Inner end rib of a drone's left wing, which slides onto two tubes and is latched to the fuselage. Datum: root face y 0, outboard positive; x forward, z up from the chord plane.

- It is bonded between two 0.45 mm skins. Section: x 112 to -180, 12% thick, 3% camber.
- Two carbon sleeves end at the root face: 22 mm at x -2, z 11.7; 12 mm at x -75, z 10.2. Both slope 1° down outboard; the plug and the screw at x -100 are tilted with them. A jig sets their pitch while they are bonded.
- The wing's spar, 16 mm at x -27, z 5.5, starts at y 4. It must be free to slide 1.5 mm inward as the skins shrink in the cold.
- Electrical plug, 26 x 13 x 11 mm, at x -52, z 9, pushed outboard as it mates.
- A latch on the fuselage hooks a keeper on an M3 screw at x 22, y 5 on top, and pulls with up to 115 N.
- If the latch fails, a near-vertical 3 mm screw 7 mm inboard at x -100, z 4, must still hold the wing, without touching in normal use.
- 100 a year.

Six fittings crowd into one airfoil section, at slightly different angles. Sintered PA12 lets me put a seat exactly where each one needs it.

The rib is a dish 12 mm deep: a 2 mm web at the root face and a thin rim, which gives the skins a wide bond. Material fills in only round the fittings.

Sleeve bores are 22.2 and 12.2 mm with chamfered mouths. The smaller is slotted 0.6 mm each way, so the jig sets the pitch. The spar's socket is blind, with its floor at y 2.5, which gives exactly the 1.5 mm of slide. The plug's pocket ends at y 11 on a shoulder that takes the mating push.

The keeper's pull tips its screw. A brass insert 4 mm across and 10 mm long spreads that to about 16 MPa at the hole's mouth, which nylon can bear.

A tongue 12 x 5 mm reaches 13 mm inboard. Its 4.2 mm eye clears the 3 mm screw by 0.6 mm all round, so it loads only if the latch lets go.

The model, in CadQuery:

```python
"""Root rib left."""

import math
import cadquery as cq

PLAY = 0.2  # across a slot, pocket or bore that takes a bonded part
PRINT_WALL, EDGE = 1.1, 0.5  # edge: sets the chamfers at the mouths of the bores and on the tongue
INSERT_HOLE = 4


class Wing:
    """A straight-tapered flying surface in its own frame: y from the root outward, the chord in z = 0."""
    root = (112, -180)  # leading and trailing edge at y = 0
    outer = (26, -154)  # the same at y = span
    span = 1050
    thick = 0.12  # NACA four-digit section
    camber = 0.03
    lining = 0.6  # wall and bond line: ribs lie so far under the outer face
    edge = 0.5  # half the thickness of the trailing edge, where the skins meet on their bond line
    spar = (-27, 5.5, 16, 14, 4, 906)  # x, z, outside, bore, from y, to y
    plug = (-52, 9, 26, 13)  # x, z, wide, high
    latch_x = 22


DIHEDRAL = 1
PITCH_PLAY = 0.6  # the seats of rear sleeves and tail pins are slotted so far fore and aft, so that they never fight the main tube for its place
MAIN_TUBE, REAR_TUBE = (-2, 11.7, 20, 16, 22, 0), (-75, 10.2, 10, 8, 12, PITCH_PLAY)  # x, z, joiner, its bore, sleeve, slot
ROOT_RIB = 12
RIB_WEB = 2
END_PLAY = 1.5  # each carbon tube is bonded in one rib and slides in the others, as the ABS skin grows and shrinks along it
PLUG_DEPTH = 11
KEEPER_Y = 5
KEEPER_INSERT = 10
LOCK_AT, LOCK_TONGUE, LOCK_PLAY, LOCK_SCREW = (-100, -7), (12, 13, 5), 0.6, 16  # a thumb screw under the fairing pins a tongue of the root rib: wide, long, thick
OUTWARD, FLIP = cq.Location((0, 0, 0), (1, 0, 0), -90), cq.Location((0, 0, 0), (1, 0, 0), 180)  # turn z into y, and into -z
TILT = cq.Location((0, 0, 0), (1, 0, 0), -DIHEDRAL)


def steps(start, end, count):
    return [start + (end - start) * k / (count - 1) for k in range(count)]


def edges_at(y):
    return [a + (b - a) * y / Wing.span for a, b in zip(Wing.root, Wing.outer)]


def naca(t):
    """Half thickness of the four-digit section of thickness 1, at the share t of its chord."""
    return 5 * (0.2969 * math.sqrt(t) - 0.126 * t - 0.3516 * t ** 2 + 0.2843 * t ** 3 - 0.1036 * t ** 4)


def shares(count, start, end):
    """Shares of the chord, close together at the leading edge."""
    return [root ** 2 for root in steps(math.sqrt(start), math.sqrt(end), count)]


def foil_z(t, chord, side):
    return chord * (Wing.camber * (1 - ((t - 0.4) / (0.4 if t < 0.4 else 0.6)) ** 2) + side * Wing.thick * naca(t)) + side * Wing.edge * t


def skin_z(x, y, side=1):
    lead, trail = edges_at(y)
    return foil_z((lead - x) / (lead - trail), lead - trail, side)


def skin_slope(x, y):
    return math.degrees(math.atan((skin_z(x - 1, y) - skin_z(x + 1, y)) / 2))


def foil_points(lead, trail, side, inset, start, end):
    """(x, z) along the upper (1) or lower (-1) face, so far under it, between two shares of the chord."""
    chord, points = lead - trail, []
    for share in shares(21, start, end):
        if share == 0:
            points.append((lead - inset, 0))
            continue
        z = foil_z(share, chord, side)
        slope = math.atan((foil_z(share + 1e-6, chord, side) - z) / (1e-6 * chord))
        points.append((lead - share * chord - side * inset * math.sin(slope), z - side * inset * math.cos(slope)))
    return points


def foil_wire(y, inset, start, end):
    upper, lower = (foil_points(*edges_at(y), side, inset, start, end) for side in (1, -1))
    return (
        cq.Workplane("XZ", origin=(0, y, 0))
        .spline(upper, parameters=list(range(len(upper))))
        .lineTo(*lower[-1])
        .spline(lower[::-1], parameters=list(range(len(lower))))
        .close()
        .val()
    )


def at(place):
    return cq.Workplane(cq.Plane(place))


def latch_place():
    """On the upper skin at the root joint."""
    return cq.Location((Wing.latch_x, 0, skin_z(Wing.latch_x, 0)), (0, 1, 0), skin_slope(Wing.latch_x, 0))


def keeper_place():
    return latch_place() * cq.Location((0, KEEPER_Y, skin_z(Wing.latch_x, KEEPER_Y / 2) - skin_z(Wing.latch_x, 0)))


def joiner_place(tube):
    """A joiner's axis at the wing root, in the wing's frame; z points outward."""
    return TILT * cq.Location((tube[0], 0, tube[1])) * OUTWARD


def lock_place():
    """Under the root fairing, on the seat of the lock's screw."""
    return TILT * cq.Location((*LOCK_AT, round(skin_z(LOCK_AT[0], 0, -1) - 0.5, 1)))


def tongue_place():
    """Where the middle of the lock's tongue meets the root; z points inward along it."""
    return lock_place() * cq.Location((0, -LOCK_AT[1], LOCK_SCREW / 2 + LOCK_PLAY)) * OUTWARD * FLIP


def spar_place():
    return cq.Location((Wing.spar[0], 0, Wing.spar[1])) * OUTWARD


def seat_section(d, slot):
    """The seat of a tube or pin, slotted so far to both sides along x."""
    if slot:
        return cq.Workplane().slot2D(d + 2 * slot, d)
    return cq.Workplane().circle(d / 2)


def plug_pocket(place, size, way_out=4):
    """Takes a plug or a socket's frame, whose back stops on a shoulder at z = 0; the leads pass on through."""
    wide, high = size
    pocket = at(place).rect(wide + PLAY, high + PLAY).extrude(PLUG_DEPTH + 12)
    return pocket.union(at(place).rect(wide - 3, high - 2).extrude(-way_out))


def dished_rib(bosses, bores):
    """A printed rib: a web and a slightly tapered rim, with bosses round its bores."""
    dish = cq.Solid.makeLoft([foil_wire(y + RIB_WEB, Wing.lining + PRINT_WALL, 0.04, 0.86) for y in (0, ROOT_RIB)], True)
    piece = cq.Solid.makeLoft([foil_wire(y, Wing.lining + lead_in, 0.0, 0.92) for y, lead_in in ((0, -0.05), (ROOT_RIB, 0.15))])
    return cq.Workplane(obj=piece).cut(cq.Workplane(obj=dish).cut(bosses)).cut(bores)


def led_in(d, length, slot):
    """A seat along z from its mouth at z = 0, which is chamfered."""
    x, y = d / 2 + slot + EDGE / 2, d / 2 + EDGE / 2
    return (
        seat_section(d + 2 * EDGE, slot).extrude(-1)
        .union(seat_section(d, slot).extrude(length))
        .edges(cq.selectors.BoxSelector((-x, -y, -0.1), (x, y, 0.1), boundingbox=True))
        .chamfer(EDGE - 0.05)
    )


def lock_tongue():
    """Its eye clears the lock's screw, which takes load only if the latch lets go."""
    wide, long, thick = LOCK_TONGUE
    eye = cq.Workplane("XZ", origin=(0, 0, -LOCK_AT[1])).circle(1.5 + LOCK_PLAY).extrude(thick, both=True)
    return (
        cq.Workplane(origin=(0, 0, -1))
        .rect(wide, thick)
        .extrude(long + 1)
        .edges(">Z")
        .chamfer(2 * EDGE)
        .cut(eye)
    )


def root_rib():
    # the spar's socket is blind
    tubes = [*[(joiner_place(tube), tube[4] + PLAY, 20, tube[5]) for tube in (MAIN_TUBE, REAR_TUBE)],
             (spar_place() * cq.Location((0, 0, ROOT_RIB)) * FLIP, Wing.spar[2] + PLAY, ROOT_RIB - Wing.spar[4] + END_PLAY, 0)]
    depth = KEEPER_INSERT + 1
    plug_place = joiner_place(Wing.plug)

    bosses = (
        at(plug_place).box(Wing.plug[2] + 3, 60, 60)
        .union(at(keeper_place()).circle(INSERT_HOLE / 2 + 2.3).extrude(depth + 1, both=True))
        .union(at(tongue_place()).box(LOCK_TONGUE[0], 60, 10))
    )
    bores = (
        plug_pocket(plug_place * cq.Location((0, 0, PLUG_DEPTH)) * FLIP, Wing.plug[2:])
        .union(at(keeper_place()).circle(INSERT_HOLE / 2).extrude(depth, both=True))
    )
    for place, d, length, slot in tubes:
        bosses = bosses.union(at(place).box(d + 2 * slot + 3, 60, 60))
        bores = bores.union(cq.Workplane(obj=led_in(d, length, slot).val().moved(place)))

    tongue = lock_tongue().val().moved(tongue_place())
    return dished_rib(bosses, bores).union(cq.Workplane(obj=tongue))


result = root_rib()
```
